Please design the bracket behind a centrifuge's release button. Sizes in mm from centreline, rotor axis (y rearward) and bench.

It screws up against two housing bosses at (±15, −58.5), height 34.5, with 2.9 mm screws. The button's 2.8 trunnions lie at y −68.5, height 55, x ±8.4 to ±10.4; the housing covers their upper half, this part the lower. A spring pushes the button forward with 11 N and a finger presses it down with 5 N.

It also guides a vertical plunger at (4.2, −67.8): 3 diameter, with a 4.6 collar at heights 44 to 46 and a travel of 2.85 down. A 4.2 return spring, 6 long when fitted, stands under the collar. The plunger works a microswitch 19.8 long and 6.4 thick. It and its two 2.4 mm holes, 9.5 apart for M2 screws, are centred at x −3, the holes at height 23, and it must adjust by 1.5 either way. Drips from the lid slot above must miss the switch. Its lead needs strain relief. 5,000 a year.

The button, plunger and switch must agree to tenths of a millimetre, so one moulding locates all three. It is injection moulded ABS in a straight-pull mould.

A 2.5 mm flange takes the two screws. From its front edge a roof, 2 mm thick, runs forward over the switch and sheds drips. The switch's end lies at x −12.9, so a roof that stopped at x −11.1, to match its other end, would leave 1.8 mm of it bare, where drips off the roof can land. That end of the roof therefore runs out to x −14.5, 1.6 mm past the switch. On the roof stand two half bearings for the trunnions with a 3.0 mm bore, joined by a rib against the button's push.

A cup on the roof guides the plunger at two levels: its collar in a 4.7 mm bore and its stem in a 3.2 mm hole through the roof. The return spring stands inside the cup. But the cup is open under the lid slot, and drips that enter it can leave only through the 0.1 mm gap around the stem, down onto the switch. This part does not keep these off, so the lead engineer is asked for a switch of the same size sealed to IP67, with its soldered terminals sleeved. That lets the switch work wet, but the drips still land on it: this need is not met.

A hat on the stem, to shed water outside the cup, does not fit. It would have to overhang the cup, whose bore and a 0.8 mm wall already take a radius of 2.35 + 0.8 = 3.15. Above height 47.8 the housing stands only 3.0 behind the stem's axis. Below that, a hat 1 mm thick with 2.85 of travel needs the cup's rim at 47.8 − 1 − 2.85 = 43.95, under the collar that the cup must guide. The lead engineer must therefore choose: accept drips on a switch that works wet, or give up the collar for a cap that slides outside a standpipe, which could shed the drips but would cut through the rib between the bearings.

Below the flange hangs a wall with two slots, 2.1 mm wide and open at the bottom. The switch slides in them by 1.5 mm either way and is clamped once set. Open slots also draw from the mould without a slide. A small slot in the flange takes a cable tie for the lead.

The model, in CadQuery:

```python
"""Latch carrier. Shuts the button's bearings from below, guides the plunger, and carries the lid switch under its roof"""

from math import radians, tan
import cadquery as cq

RIB_DRAFT = 0.6
RIB = 1.6
SCREW = 2.9
SWITCH_SCREW = 2
PIN_PLAY = 0.2
WINDOW_W = 21.2
PIVOT_Y = -68.5
PIVOT_Z = 55
TRUNNION_D, BEARING_W, BEARING_D, BEARING_Z = 2.8, 2, 6, (54.7, 57.7)  # split bearings: the housing above, the carrier below
BEARING_X = WINDOW_W / 2 - BEARING_W
CARRIER_Z, CARRIER_T, CARRIER_X, CARRIER_Y, CARRIER_SCREWS = 34.5, 2.5, (-19.5, 29), (-64.6, -54), [(-15, -58.5), (15, -58.5)]
ROOF_Z, CUP_Z, CUP_D, TIE_SLOT = (36, 38), 46.3, 7.2, (24, -59.5)
ROOF_X = (-14.5, WINDOW_W / 2 + 0.5)  # reaches past the switch's end at -12.9, so that drips off the roof miss it
PLUNGER_AT = (4.2, -67.8)
PLUNGER_D = 3
COLLAR_D = 4.6
SWITCH_AT, SWITCH_WALL_T, SWITCH_SET = (-3, -63.6, 23), 1.8, 1.5  # on the middle of its wall; slots set it up or down by this much
SWITCH_PITCH = 9.5


def slope(degrees):
    return tan(radians(degrees))


def block(x, y, w, d, z0, z1, draft=RIB_DRAFT):
    """A rib, pad or pocket that is w x d at z0 and widens toward z1."""
    grow = 2 * abs(z1 - z0) * slope(draft)
    return (
        cq.Workplane("XY", origin=(x, y, z0))
        .rect(w, d)
        .workplane(offset=z1 - z0)
        .rect(w + grow, d + grow)
        .loft(ruled=True)
    )


def post(x, y, d, z0, z1, draft=RIB_DRAFT):
    """A boss or bore that is d across at z0 and widens toward z1."""
    height = abs(z1 - z0)
    cone = cq.Solid.makeCone(
        d / 2, d / 2 + height * slope(draft), height, cq.Vector(x, y, z0), cq.Vector(0, 0, z1 - z0)
    )
    return cq.Workplane(obj=cone)


(left, right), (front, back), (switch_x, wall_y, switch_z) = CARRIER_X, CARRIER_Y, SWITCH_AT
eaves, foot = PLUNGER_AT[1] - CUP_D / 2 - 0.6, switch_z - SWITCH_SET - SWITCH_SCREW

carrier = (
    cq.Workplane("XY", origin=(0, 0, CARRIER_Z))
    .moveTo((left + right) / 2, (front + back) / 2)
    .rect(right - left, back - front)
    .extrude(-CARRIER_T)
    .edges("|Z")
    .fillet(2)
    .pushPoints(CARRIER_SCREWS)
    .circle(SCREW / 2 + 0.15)
    .moveTo(*TIE_SLOT)
    .slot2D(5, 2)
    .cutBlind(-CARRIER_T)
)

carrier = carrier.union(block(0, wall_y, WINDOW_W, SWITCH_WALL_T - 0.1, foot, CARRIER_Z - CARRIER_T))
for side in (-1, 1):
    carrier = carrier.cut(
        block(switch_x + side * SWITCH_PITCH / 2, wall_y, SWITCH_SCREW + 0.1, 4, switch_z + SWITCH_SET + SWITCH_SCREW / 2, foot)
    )

roof = (
    cq.Workplane("YZ", origin=(ROOF_X[0], 0, 0))
    .polyline([
        (front, CARRIER_Z), (front + CARRIER_T, CARRIER_Z), (front + CARRIER_T - 0.1, ROOF_Z[1]), (eaves, ROOF_Z[1]),
        (eaves, ROOF_Z[0]), (front - 0.1, ROOF_Z[0]),
    ])
    .close()
    .extrude(ROOF_X[1] - ROOF_X[0])
)
carrier = carrier.union(roof)

for side in (-1, 1):
    carrier = carrier.union(
        block(side * (BEARING_X + BEARING_W / 2), PIVOT_Y, BEARING_W - 0.3, BEARING_D, BEARING_Z[0] - 0.1, ROOF_Z[1])
    )
carrier = (
    carrier
    .union(block(0, PIVOT_Y, WINDOW_W - BEARING_W, RIB, CUP_Z, ROOF_Z[1]))
    .union(post(*PLUNGER_AT, CUP_D, CUP_Z, ROOF_Z[1]))
    .cut(post(*PLUNGER_AT, COLLAR_D + 0.1, ROOF_Z[1], CUP_Z))
    .cut(post(*PLUNGER_AT, PLUNGER_D + PIN_PLAY, *ROOF_Z))
)

trunnion = (
    cq.Workplane("YZ", origin=(0, PIVOT_Y, PIVOT_Z))
    .circle((TRUNNION_D + PIN_PLAY) / 2)
    .extrude(WINDOW_W, both=True)
)

result = carrier.cut(trunnion)
```
